- Keeps a hollow robot spindle dry where it passes through a grease chamber, and leaves the way open for cables and tools.
- Datum: the spindle's rear face. Its bore is 73 mm and free for 18 mm inwards; the steel round it is 3.5 mm thick for the first 8 mm, and 20 mm thick beyond.
- Behind the spindle, a ring gear with a bore of 76 mm surrounds the tube.
- A lip seal for a 75 mm shaft lies from 67 to 77 mm behind the datum, its lip at about 70 mm. It is pushed on from behind, against the lip.
- Eight M6 cap screws on a 58 mm circle, heads 10 mm across, must pass through.
- Turns at up to 70 rpm with the spindle and carries no torque.
- Wanted: 3,000 a year, one per robot.

The screw heads set the bore: 58 + 10 = 68 mm, so I make it 69. The seal sets the outside at 75, which leaves a 3 mm wall and passes the ring gear with 0.5 mm all round.

The front 18 mm is ground to 73.08 mm and pressed into the spindle with sealant. The shoulder behind it stops on the spindle's face. If only the tube gave way, the press would load it with 210,000 × 0.08 / 73 = 230 MPa, which C45 bears.

The tube reaches 81 mm behind the datum, 11 mm past the lip. Its end starts at 70.7 mm and widens at 25° over 4.6 mm, so the lip slides up without turning over and then runs on a ground track. It is turned from steel, since a soft tube would be worn by the lip.

The model, in OpenSCAD:

```openscad
// Tail tube. z points forward, into the spindle, whose rear face (the datum) lies at z = -8.

$fn = 180;

TAIL_SEAL_BORE = 75;
CONE_ANGLE = 25;
TAIL_CONE_D = 70.7;
BULKHEAD_SEAT = 153;
ROLL_SEAT = 236;
SPINDLE_BORE = 73;
SPINDLE_START = -8;

TUBE_BORE = 69;
TUBE_END = BULKHEAD_SEAT - 6 - ROLL_SEAT;
PILOT_D = SPINDLE_BORE + 0.08;
PILOT_END = 10;

lead = 0.3;  // lead-in on each edge that stands out
cone_length = (TAIL_SEAL_BORE - TAIL_CONE_D) / 2 / tan(CONE_ANGLE);

// A profile (r, z) turned about z
rotate_extrude()
    polygon([
        // outside
        [TAIL_CONE_D / 2, TUBE_END],
        [TAIL_SEAL_BORE / 2, TUBE_END + cone_length],
        [TAIL_SEAL_BORE / 2, SPINDLE_START - lead],
        [TAIL_SEAL_BORE / 2 - lead, SPINDLE_START],
        [PILOT_D / 2, SPINDLE_START],
        [PILOT_D / 2, PILOT_END - lead],
        [PILOT_D / 2 - lead, PILOT_END],
        // bore
        [TUBE_BORE / 2 + lead, PILOT_END],
        [TUBE_BORE / 2, PILOT_END - lead],
        [TUBE_BORE / 2, TUBE_END + lead],
        [TUBE_BORE / 2 + lead, TUBE_END]
    ]);
```
